Under a model-car servo, this piece closes the case below the motor, position sensor and wiring. Datum: centre of the base's outer face, z up, x toward the lead; mm.

Requirements:
- Meet the case at z 3.9 with an outline of 36×15.2, 0.13 a side inside the case's own 36.26×15.46, and stay in line with it. The case has rebates for lips, up to z 5.4: out to y ±7 along x ±13.8, and out to x -17.4 along y ±3.6.
- Back up the motor at x -6.4, 12 across in y and 10 in x: rear face z 2.3, with a boss 4.5 across down to z 1.4. Solder tags at y ±4.3 reach z 1.1.
- Clear a capacitor 4 across at x -14.3, z 1.2 to 3.4.
- Support the sensor, 9 square at x 9, underside z 10.3, so a push on its shaft doesn't load its clips. The clips, 3 wide at the middle of its two x sides, catch at z 10.2 and reach down to z 8.9. Its three tags at x 6.5, y 0 and ±2.5, each 1.2 wide, reach z 7.9. Their three 0.8 wires and the motor's two pass beneath it to the +x end.
- Close the +x end under a soft lead seal, 5.8 wide, and clamp it on the lead: its neck is 2.6 high, the case's notch for it 2.2. Its flanges, 1.73 apart, straddle the end wall down to z 3.15.
- Take four 1.6 screws at x ±16.3, y ±5.9; heads 3 across and 0.9 high may not stand below the base.
- Dust outside; 100,000 a year.

Room under the motor decides the floor. It is 1 mm thick as far as x = 0, which clears the tags and the capacitor, then ramps up to 1.5 mm. I mould the cover in 30% glass-filled nylon, parted at the seam.

- A ring round the motor's rear boss ends at z 2.2. It stands 0.1 mm behind the can, so it backs the motor up without clamping it.
- Two walls at y ±4.1 rise to z 10.25, 0.05 mm under the sensor. A push on the shaft lands on them before it can load the clips much, and the wires run between them.
- Lips 1.3 mm high on both sides and at the motor's end enter the case. The lead's end has none, which leaves room for the seal; the plain wall there squeezes its neck by 0.4 mm.
- The corners are stepped up by 0.9 mm, so the screw heads lie flush with the base.

The part in CadQuery (millimetres):

```python
"""Bottom cover."""

from math import radians, tan
import cadquery as cq

LENGTH, WIDTH, CORNER_R = 36, 15.2, 0.8
LOWER_SEAM, UPPER_SEAM = 3.9, 18.8
DRAFT = 0.5
SLOPE = tan(radians(DRAFT))
PLAY, ROOM = 0.05, 0.1  # a side: a close and an easy clearance
BLEND = 0.3  # radius of inside corners
LEAD_IN = 0.3
DECK = 1.5
DECK_UNDER = UPPER_SEAM - DECK
CASE_BOSS_D, SCREW_HOLE_D = 4, 1.8
LIP_W, LIP_H, LIP_SIDE_L, LIP_END_L = 0.8, 1.3, 27, 6.6  # locating lips at the seam
LOWER_LIP_INSET = 0.7
LIP_CHAMFER = 0.2
RIB = 0.9
INNER_WALL = 1.5
FLOOR, BASE_WALL = 1.5, 1.5
LOW_FLOOR, LOW_FLOOR_END = 1, 0  # thinner as far as this X, under the motor's tags and the capacitor
PROP_L, PROP_Y = 9, 4.1  # walls that stand under the potentiometer
RECESS_DEPTH, RECESS_R, BASE_R = 0.9, 1.6, 0.25
SCREW_INSET = 1.7
SCREWS = [(i * (LENGTH / 2 - SCREW_INSET), j * (WIDTH / 2 - SCREW_INSET)) for i in (-1, 1) for j in (-1, 1)]
OUTPUT_X = 9
MOTOR_X = -6.4
MOTOR_L = 15
TAIL_D = 4.5
MOTOR_REAR = DECK_UNDER - MOTOR_L
POT_H = 4.5
POT_BUSH_H = 2.5
POT_TOP = DECK_UNDER - POT_BUSH_H
POT_UNDER = POT_TOP - POT_H


def turned(*corners):
    """A solid of revolution about Z from corners (r, z)."""
    return cq.Workplane("XZ").polyline(corners).close().revolve(360, (0, 0, 0), (0, 1, 0))


def peg(d, tip, root):
    """A drafted round boss or core pin, d across at its tip."""
    return turned((0, tip), (d / 2, tip), (d / 2 + abs(root - tip) * SLOPE, root), (0, root))


def boss(d, tip, root):
    """A drafted round boss, d across at its tip, blended into the wall that it stands on."""
    r, into = d / 2 + abs(root - tip) * SLOPE, root + (0.1 if root > tip else -0.1)
    rim = r + BLEND + 0.05
    profile = (
        cq.Sketch()
        .polygon([(0, tip), (d / 2, tip), (r, root), (rim, root), (rim, into), (0, into), (0, tip)])
        .vertices(cq.selectors.NearestToPointSelector((r, root, 0)))
        .fillet(BLEND)
    )
    return cq.Workplane("XZ").placeSketch(profile).revolve(360, (0, 0, 0), (0, 1, 0))


def bore(d, mouth, end, lead_in=LEAD_IN):
    """A straight hole from its chamfered mouth to its end."""
    way = 1 if end > mouth else -1
    return turned((0, mouth), (d / 2 + lead_in, mouth), (d / 2, mouth + way * lead_in), (d / 2, end), (0, end))


def block(length, width, root, tip, radius=0, tip_radius=0):
    """A drafted block, pocket or rib on the Z axis, length by width at its root."""
    plan = cq.Sketch().rect(length, width)
    if radius:
        plan = plan.vertices().fillet(radius)
    solid = cq.Workplane(origin=(0, 0, root)).placeSketch(plan).extrude(tip - root, taper=DRAFT)
    if tip_radius:
        solid = solid.faces(">Z" if tip > root else "<Z").edges().fillet(tip_radius)
    return solid


# The hollow of the bottom cover, with its screw bosses, and the ring that backs the motor up round its tail
ramp = 3 * (FLOOR - LOW_FLOOR)
raised_floor = (
    cq.Workplane("XZ")
    .polyline([
        (LOW_FLOOR_END, LOW_FLOOR),
        (LOW_FLOOR_END + ramp, FLOOR),
        (LENGTH / 2, FLOOR),
        (LENGTH / 2, LOW_FLOOR),
    ])
    .close()
    .extrude(WIDTH, both=True)
)
room = block(
    LENGTH - 2 * BASE_WALL, WIDTH - 2 * BASE_WALL, LOWER_SEAM, LOW_FLOOR, tip_radius=BLEND
).cut(raised_floor)
for x, y in SCREWS:
    room = (
        room.cut(peg(2 * (RECESS_R + RIB), RECESS_DEPTH + 1, 0).translate((x, y, 0)))
        .cut(peg(CASE_BOSS_D, LOWER_SEAM, 0).translate((x, y, 0)))
        .union(peg(SCREW_HOLE_D, RECESS_DEPTH, LOWER_SEAM).translate((x, y, 0)))
    )
room = room.cut(
    boss(TAIL_D + 2 * (ROOM + RIB), MOTOR_REAR - ROOM, LOW_FLOOR).translate((MOTOR_X, 0, 0))
).union(
    bore(TAIL_D + 2 * ROOM, MOTOR_REAR - ROOM, LOW_FLOOR).translate((MOTOR_X, 0, 0))
)

cover = block(LENGTH, WIDTH, LOWER_SEAM, 0, radius=CORNER_R, tip_radius=BASE_R)

# corners stepped back for the screw heads
recesses = (
    cq.Workplane()
    .rarray(LENGTH, WIDTH, 2, 2)
    .rect(2 * (SCREW_INSET + RECESS_R), 2 * (SCREW_INSET + RECESS_R))
    .extrude(RECESS_DEPTH)
    .edges("|Z")
    .fillet(RECESS_R)
)
cover = cover.cut(recesses)

# lips
lip_x = LENGTH / 2 - LOWER_LIP_INSET - LIP_W / 2
lip_y = WIDTH / 2 - LOWER_LIP_INSET - LIP_W / 2
lips = (
    cq.Workplane(origin=(0, 0, LOWER_SEAM))
    .pushPoints([(0, -lip_y), (0, lip_y)])
    .rect(LIP_SIDE_L, LIP_W)
    .pushPoints([(-lip_x, 0)])
    .rect(LIP_W, LIP_END_L)
    .extrude(LIP_H)
    .faces(">Z")
    .edges()
    .chamfer(LIP_CHAMFER)
)
cover = cover.union(lips).cut(room)

# two walls under the potentiometer take a push on its shaft off its clips
prop = block(PROP_L, INNER_WALL, FLOOR, POT_UNDER - PLAY, tip_radius=BLEND)
for y in (-PROP_Y, PROP_Y):
    cover = cover.union(prop.translate((OUTPUT_X, y, 0)))

result = cover
```
